- Takes a hose through the wall of a generator set's enclosure. Three stubs drain engine oil, coolant and diesel; the fourth lets the fuel tank breathe.
- 800 a year, four to a set.
- Wall: steel, 5 mm thick at the drains and 2 mm at the breather, with a hole of 30.4 mm. The stub's outer end lies flush with the wall's outer face.
- Outside: a plug or breather, M18 x 1.5, with 12 mm of thread and a seal under a 24 mm hexagon. It is undone with one spanner, and the stub must not turn with it.
- Inside: a hose of 12 mm bore and 3.5 mm wall, pushed on for 30 mm and held by a band clip 10 mm wide.
- Coolant stands at up to 1 bar; the oil may be drained hot.
- Rain and road dirt reach the outer end.

One turned piece joins plug, wall and hose, so the liquid passes no joints but those at hose and plug. S235 bar welds to the steel wall, and the weld takes the spanner's torque.

The body is 30 mm across and 28 long. The M18 thread is 16 deep, 4 more than the plug needs, and the drill runs 5 further. That leaves a floor 7 mm thick, pierced only by the bore, to carry the tail. Round the thread a face 6 mm wide seats the seal.

The tail is 12 mm across and 32 long, so the hose ends 2 mm short of the shoulder. A 9 mm bore leaves its wall 1.5 thick. At the tip a bead of 13.2 mm, chamfered to let the hose on, stops it from creeping off past the clip. Pressure pushes with only 0.1 N/mm² x 113 mm² = 11 N.

The tail is turned and the bore drilled first, then the piece is reversed, faced and tapped. The thread and the face under the seal are masked from the powder coat, which would creep and chip there and let the plug leak.

CAD program (FreeCAD, mm):

```python
"""Drain stub."""

import FreeCAD as App
import Part
from FreeCAD import Vector

TAP_DRILL = {4: 3.3, 5: 4.2, 6: 5, 8: 6.8, 10: 8.5, 12: 10.2, 18: 16.5}
TAP_RUN_OUT = 5
LEAD_IN = 1
BOSS_H = 16
BOSS_THREAD = 18
CHARGE_BORE = 50
DRAIN_BORE = 12
TAIL_L = 32
TAIL_WALL = 1.5
HOSE_BEAD = {DRAIN_BORE: (13.2, 3), CHARGE_BORE: (53, 4)}  # diameter and width, by the bore of the hose
DRAIN_STUB = (30, 28)
Z = Vector(0, 0, 1)


def blind_threads(way, start, d, depth):
    """Tapped holes from a face along way, with the drill's run-out beyond them."""
    thread = Part.makeCylinder(d / 2, depth, start, way)
    drill = Part.makeCylinder(TAP_DRILL[d] / 2, depth + TAP_RUN_OUT, start, way)
    return thread.fuse(drill)


def hose_bead(way, tip, d):
    """The bead at the tip of a stub that points along way; the hose's clip sits behind it."""
    size, width = HOSE_BEAD[d]
    return Part.makeCylinder(size / 2, width, tip - way * width, way)


d, length = DRAIN_STUB
tip = Vector(0, 0, -length - TAIL_L)

stub = Part.makeCylinder(d / 2, length, Vector(0, 0, -length))
tail = Part.makeCylinder(DRAIN_BORE / 2, TAIL_L, tip)
stub = stub.multiFuse([tail, hose_bead(-Z, tip, DRAIN_BORE)]).removeSplitter()

tip_edges = [e for e in stub.Edges if abs(e.CenterOfMass.z - tip.z) < 1e-3]
stub = stub.makeChamfer(LEAD_IN, [max(tip_edges, key=lambda e: e.Length)])

stub = stub.cut(blind_threads(-Z, Vector(0, 0, 0), BOSS_THREAD, BOSS_H))
stub = stub.cut(Part.makeCylinder(DRAIN_BORE / 2 - TAIL_WALL, length + TAIL_L, tip))

result = stub.removeSplitter()
Part.show(result)
```
